A hand-guided can gripper hangs from a mast that must unbolt from the horizontal beam below it. This part is the beam's half of that joint. It is fixed for good to the top of a 30 mm wide steel tube, centred on the mast's axis. The mast ends in a 60 mm square foot with four M6 screws on a 45 mm square, which enter from above and reach 8.4 mm below the foot. The joint carries 300 N of hanging weight and 100 N·m from the operator, acting along the beam. It works indoors with occasional splashes of drink; 10 are needed a year.

The part has to spread four screw loads into a tube narrower than the screw pattern. I make it a 60 mm square plate of S235, laser cut and welded to the beam, then painted with it.

The moment loads one pair of screws: 100 N·m / 45 mm / 2 = 1110 N each, or 1190 N with the weight. That is 59 MPa in an M6.

The screws stand 7.5 mm outside the tube's sides, so the plate bends there. At 10 mm thick, with 30 mm of width per screw, the stress is 1190 N x 7.5 mm / 500 mm³ = 18 MPa. Thread depth sets the thickness more than strength does: the 8.4 mm screw ends stay inside the plate. The M6 holes are left out of the laser cutting, and drilled and tapped after welding, so heat can't pull the pattern out of place. Corners are rounded to 5 mm.

The model, in CadQuery:

```python
"""Beam flange."""

import cadquery as cq

HEAVY = 10
FLANGE, FLANGE_T, FLANGE_BOLTS = 60, HEAVY, 45

w = FLANGE
h = FLANGE
r = 5
t = FLANGE_T
d = 6

result = (
    cq.Workplane("XY")
    .box(w, h, t, centered=(True, True, False))
    .edges("|Z")
    .fillet(r)
    .faces(">Z")
    .workplane(origin=(0, 0, t))
    .rarray(FLANGE_BOLTS, FLANGE_BOLTS, 2, 2)
    .hole(d)
)
```
